Design the visible front skin of a shallow drawer in a steel desk cabinet.

- The cabinet is 381 mm wide, and each such drawer has 152 mm of height, gap to the next one included.
- A 1 mm steel liner, 373.6 × 146.6 mm outside, nests in the skin from behind. Its rear face is 19 mm behind the skin's front face, and its bent edges have an outer radius of 2 mm. The two are joined along the rear seam.
- A pull is held by two M4 screws from inside, at ±128 mm from the centreline and 52 mm below the skin's top edge. Opening takes up to 50 N.
- Fingers may reach behind the front's edges, and knees and chairs knock it.
- Grey, with no open corners in view.
- Two a desk, 1,600 a year.

Seen from the chair, this should look like a solid block 19 mm thick, without the weight of one. It is a shallow pan of 1 mm DC01 steel, laser cut and folded on the press brake.

The pan is 376 × 149 mm. That leaves 2.5 mm to the cabinet's edge on each side and 3 mm between drawers, and the liner fits with 0.2 mm of play all round.

All four flanges are 17 mm deep. They end just where the liner's bends begin, so the rearmost edge that a finger meets is round. The skin's own cut edge still lies bare 2 mm ahead of it and 1.2 mm further out, so it must be deburred and rounded by about 0.3 mm before folding. The model still has this edge square.

At the corners the flanges run on past the bend relief and meet in a seam of about 0.5 mm. This all but closes the sides of the corner without a drawing tool, but not its face: left alone, the relief would leave a notch 2.5 mm wide, high and deep in each of the four front corners, in plain view and with sharp edges. So before the liner goes in, notch and seam are filled with TIG weld over a copper backing and ground to the 2 mm outer radius of the bends. With the notch alone filled, a flange end would stand out 0.5 mm beyond the rounded corner. The backing is rounded by 1 mm, which keeps the corner as thick as the sheet, and the liner's own corners are open, so it clears the weld. The weld's rear end is rounded like the cut edge beside it. The blank has the relief and the seam; the model shows the corners as ground.

Two 4.5 mm holes take the pull's screws, which clamp it straight to this skin. The front is powder coated once it is welded to its drawer.

The model, in CadQuery:

```python
"""Box front, lying on its face: the origin is in the middle of the front face, y points to the top edge and z back into the cabinet."""

import cadquery as cq

M4_CLEAR = 4.5
SKIN = 1
FRONT_W = 376
FRONT_T = 19
BOX_H = 149
PULL_DROP = 52
SHELL_H = FRONT_T - 2 * SKIN
PULL_PITCH = 256
SIDES = (-1, 1)
PULL_HOLES = [s * PULL_PITCH / 2 for s in SIDES]


def block(width, depth, height, r, z=0):
    """A block from z up, rounded along the edges of its face and at its four corners."""
    return (
        cq.Workplane("XY", origin=(0, 0, z))
        .box(width, depth, height, centered=(True, True, False))
        .edges("|Z or <Z")
        .fillet(r)
    )


def pan(width, depth, height, t):
    """A sheet with four flanges folded up, its corners welded shut and ground. The inside radius is one thickness."""
    inside = block(width - 2 * t, depth - 2 * t, height, t, t)
    return block(width, depth, height, 2 * t).cut(inside)


front = BOX_H

pull_holes = (
    cq.Workplane("XY")
    .pushPoints([(x, front / 2 - PULL_DROP) for x in PULL_HOLES])
    .circle(M4_CLEAR / 2)
    .extrude(SKIN)
)

result = pan(FRONT_W, front, SHELL_H, SKIN).cut(pull_holes)
```
